On top of a small air piston sits a ring magnet that outside switches read. This part holds it down and passes the rod's clamping force to the piston. Heights are from its underside.
- Magnet: rubber-bonded, 24 mm outside, 14 mm inside; its free top stands 0.1 mm above the underside.
- Piston hub: 14.04 mm across, flat top at 1.5 mm, with an O-ring room in its middle, 9.9 mm across at the mouth. The two must hold together while handled.
- Rod: 6.96 mm spigot through the middle; its shoulder, which bears out to 9.4 mm across, lands at 3.2 mm, with 1.9 kN from a screw.
- A rubber ring, 17 x 11 x 1.5 mm, is glued on top with its lower face at 2.4 mm.
- The bore is 25 mm, and air enters through its wall right beside this part.
- The magnet's field must not be shunted.
- 1,000 a year.

Steel would shunt the magnet, so this is brass C360, turned from bar.

The recess underneath is 14.0 mm across and 1.5 mm deep. On the 14.04 mm hub that is a light press, enough to handle the piston as one piece. With the recess floor on the hub, the rim squeezes the magnet by 0.1 mm and keeps it from rattling.

The rod's shoulder lands over the open O-ring room, so the floor must carry the force outward to the hub. It is 1.7 mm thick there: 1,900 / (π x 9.6 x 1.7) is 37 MPa in shear. The shoulder itself presses on 21 mm², with 90 MPa. Part of the 1.7 mm is a stub 10.9 mm across and 0.8 mm high, which also centres the rubber ring and stays 0.7 mm below its top.

The outside is 22 mm. That covers most of the magnet's face and leaves a 1.5 mm gap to the bore for the incoming air. The 7.2 mm hole clears the spigot.

The model, in CadQuery:

```python
"""Magnet retainer."""

import cadquery as cq

EDGE = 0.3  # broken edges
MAGNET_BORE = 14
RETAINER_D, RETAINER_H, RETAINER_BORE = 22, 2.4, 7.2
PILOT_H = 1.5
STUB_D, STUB_H = 10.9, 0.8  # centres the rubber ring


def stub_section(z):
    """The half section of the rubber ring's stub, on a face at that height."""
    return [(STUB_D / 2, z), (STUB_D / 2, z + STUB_H - EDGE), (STUB_D / 2 - EDGE, z + STUB_H)]


RETAINER_SECTION = [
    (RETAINER_D / 2 - EDGE, 0), (RETAINER_D / 2, EDGE), (RETAINER_D / 2, RETAINER_H - EDGE), (RETAINER_D / 2 - EDGE, RETAINER_H),
    *stub_section(RETAINER_H)]
PILOT_SECTION = [(MAGNET_BORE / 2 + EDGE, 0), (MAGNET_BORE / 2, EDGE), (MAGNET_BORE / 2, PILOT_H)]

result = (
    cq.Workplane("XZ")
    .polyline([(0, PILOT_H), *reversed(PILOT_SECTION), *RETAINER_SECTION, (0, RETAINER_H + STUB_H)])
    .close()
    .revolve(360, (0, 0, 0), (0, 1, 0))
    .faces(">Z")
    .workplane()
    .cskHole(RETAINER_BORE, RETAINER_BORE + 2 * EDGE, 90, depth=RETAINER_H)
)
```
